The toy must carry its washing and safety marks for life, so we need a small sewn-in label, 200,000 a year.

It is caught in the upright middle seam at the puppy's rump, 150 mm above the floor. The seam's allowances stand 4 mm inward from the skin, and the label goes between them before the seam is sewn. The printed field has to be at least 18 × 20 mm. It should lie towards one side of the rump and not stick straight out behind, where a child would grab it first. Edges and corners must not scratch. The seam with the label in it has to hold 70 N, and the label must stay in under a 90 N pull.

Cloth tape 0.5 mm thick takes print, bends softly and adds little to the seam. A steel-rule die cuts the label in one stroke.

It is 20 mm wide, with a 24 mm long field for the marks. Beyond the field an 8 mm root goes to the seam. The allowances are 4 mm deep, so the root fills them and leaves some over for placing by hand and for the short length that shows before the fold.

Outside the seam the field is folded aside by 50 degrees on a 1 mm radius, so it leans towards the rump. The two free corners are rounded to 2 mm; the root's corners stay square, as they end up inside.

CAD program (FreeCAD, mm):

```python
"""Care label. The origin is the middle of the root's inner end, 150 mm above the floor; x runs down along the seam, y out of it to the rear."""

import math
import FreeCAD as App
import Part
from FreeCAD import Vector

APPLIQUE = 0.5
STUB = 8
LABEL = (20, 24)
LABEL_ANGLE = 50
BEND_RADIUS = 1
CORNER_RADIUS = 2


def bend_point(radius, angle, along=0):
    """A point on the bend at an angle from the root, or further along the flap from there."""
    a = math.radians(angle)
    return Vector(
        -LABEL[0] / 2,
        STUB + radius * math.sin(a) + along * math.cos(a),
        APPLIQUE + BEND_RADIUS - radius * math.cos(a) + along * math.sin(a),
    )


def bend_arc(radius):
    return Part.Arc(bend_point(radius, 0), bend_point(radius, LABEL_ANGLE / 2), bend_point(radius, LABEL_ANGLE)).toShape()


inner = BEND_RADIUS
outer = BEND_RADIUS + APPLIQUE
root_bottom = Vector(-LABEL[0] / 2, 0, 0)
root_top = Vector(-LABEL[0] / 2, 0, APPLIQUE)
tip_outer = bend_point(outer, LABEL_ANGLE, LABEL[1])
tip_inner = bend_point(inner, LABEL_ANGLE, LABEL[1])

# the root is caught in the back seam
profile = Part.Wire([
    Part.LineSegment(root_bottom, bend_point(outer, 0)).toShape(),
    bend_arc(outer),
    Part.LineSegment(bend_point(outer, LABEL_ANGLE), tip_outer).toShape(),
    Part.LineSegment(tip_outer, tip_inner).toShape(),
    Part.LineSegment(tip_inner, bend_point(inner, LABEL_ANGLE)).toShape(),
    bend_arc(inner),
    Part.LineSegment(bend_point(inner, 0), root_top).toShape(),
    Part.LineSegment(root_top, root_bottom).toShape(),
])
piece = Part.Face(profile).extrude(Vector(LABEL[0], 0, 0))

# the free corners of the label
corners = [e for e in piece.Edges if abs(e.Length - APPLIQUE) < 1e-6 and e.CenterOfMass.z > APPLIQUE]
result = piece.makeFillet(CORNER_RADIUS, corners)
Part.show(result)
```
